- Where it works: in the hydraulic cylinder that bends a robot's elbow. Bore 50 mm, stroke 184 mm.
- Piston: 28 mm long, bore 20.04 mm, with an O-ring of 2 mm cord inside it, 8 mm from its rod-side face.
- Behind the piston a pocket 38 mm across and 27 mm deep is free when the cylinder is closed.
- Gland: bore 28 mm, with a rod seal and a wiper.
- Rod eye: M20x1.5 thread, 22.5 mm deep; the rod's end goes 20 mm into it. Its face is 339 mm from the piston's rod-side face.
- Greatest distance between the cylinder's pins: 687 mm.
- Force at 16 MPa: 31.4 kN pushing, 21.6 kN pulling.
- Workshop air with some dust; 12 a year.

Buckling comes first. If the whole 687 mm between the pins were bare rod, 27.9 mm of steel would buckle at about 131 kN, four times the push. The rod is turned from 42CrMo4, ground and hard-chromed, because seal and wiper run on it.

When it pulls, the load passes through the thread relief under the piston, 15.6 mm across: 21.6 kN on 191 mm² is 113 MPa.

The piston sits on a 20 mm seat against the rod's shoulder, held by an M18x1.5 nut. With a thread smaller than the seat, the O-ring passes over it without being cut. A 15° cone, 3.7 mm long with a rounded edge, then leads the ring onto the seat. The tail stands 22 mm out of the piston, inside the 27 mm pocket. At the other end a 3 mm relief lets the eye screw up to the shoulder, and 17 mm of thread engages.

The gland goes on over the eye's end. A plain 1 mm chamfer at 45° there has an edge that can nick the lips of rod seal and wiper, so the rod's full diameter starts with a 20° cone, 3 mm long and 25.7 mm across at its small end. The edge between cone and rod is rounded to a radius of 3 mm and polished.

The model, in FreeCAD:

```python
"""Piston rod."""

import math
import FreeCAD as App
import Part
from FreeCAD import Vector


def outline(corners):
    """A face through corners (x, y) or (x, y, size): a positive size rounds that corner, a negative one chamfers it."""
    runs = []
    for before, corner, after in zip(corners[-1:] + corners[:-1], corners, corners[1:] + corners[:1]):
        at, size = Vector(corner[0], corner[1], 0), corner[2] if len(corner) > 2 else 0
        back = (Vector(before[0], before[1], 0) - at).normalize()
        on = (Vector(after[0], after[1], 0) - at).normalize()
        half = back.getAngle(on) / 2
        leg = size / math.tan(half) if size > 0 else -size
        crown = at + (back + on).normalize() * (size / math.sin(half) - size) if size > 0 else None
        runs.append((at + back * leg, crown, at + on * leg))
    edges = []
    for (start, crown, end), (following, _, _) in zip(runs, runs[1:] + runs[:1]):
        if crown is not None:
            edges.append(Part.Arc(start, crown, end).toShape())
        elif (end - start).Length > 1e-6:
            edges.append(Part.LineSegment(start, end).toShape())
        if (following - end).Length > 1e-6:
            edges.append(Part.LineSegment(end, following).toShape())
    return Part.Face(Part.Wire(edges))


def section(profile):
    """The half section (radius, z) of a turned piece."""
    return outline(profile).rotated(Vector(0, 0, 0), Vector(1, 0, 0), 90)


def groove(radius, z, width, depth):
    """The four corners of a groove in a profile; depth is negative on a shaft."""
    return [(radius, z - width / 2), (radius + depth, z - width / 2), (radius + depth, z + width / 2), (radius, z + width / 2)]


SIDE_PLAY = 0.1
ROD_D = 28
PISTON_LENGTH = 28
PISTON_SEAT = 20
ROD_THREAD = 20
NUT_THREAD = 18
ROD_NUT = 18.5
ROD_LENGTH = 339
EYE_SCREWED = 20
ROD_TAIL = -PISTON_LENGTH - ROD_NUT - 3.5
RING_LEAD_ANGLE, RING_LEAD_ROUND = 15, 3
RING_LEAD = (PISTON_SEAT - NUT_THREAD) / 2 / math.tan(math.radians(RING_LEAD_ANGLE))
# A cone with a rounded edge, both polished, leads the gland's rod seal and wiper onto the rod
SEAL_LEAD_ANGLE, SEAL_LEAD, SEAL_LEAD_ROUND = 20, 3, 3
ROD_PROFILE = [
    (0, ROD_TAIL), (NUT_THREAD / 2, ROD_TAIL, -1), *groove(NUT_THREAD / 2, 1.5 - PISTON_LENGTH, 3, -1.2),
    (PISTON_SEAT / 2, 3 - PISTON_LENGTH + RING_LEAD, RING_LEAD_ROUND), (PISTON_SEAT / 2, 0),
    ((ROD_D - SIDE_PLAY) / 2, 0, -1), ((ROD_D - SIDE_PLAY) / 2, ROD_LENGTH - SEAL_LEAD, SEAL_LEAD_ROUND),
    ((ROD_D - SIDE_PLAY) / 2 - SEAL_LEAD * math.tan(math.radians(SEAL_LEAD_ANGLE)), ROD_LENGTH),
    *groove(ROD_THREAD / 2, ROD_LENGTH + 1.5, 3, -1.2)[1:], (ROD_THREAD / 2, ROD_LENGTH + EYE_SCREWED, -1), (0, ROD_LENGTH + EYE_SCREWED),
]

result = section(ROD_PROFILE).revolve(Vector(0, 0, 0), Vector(0, 0, 1), 360)
Part.show(result)
```
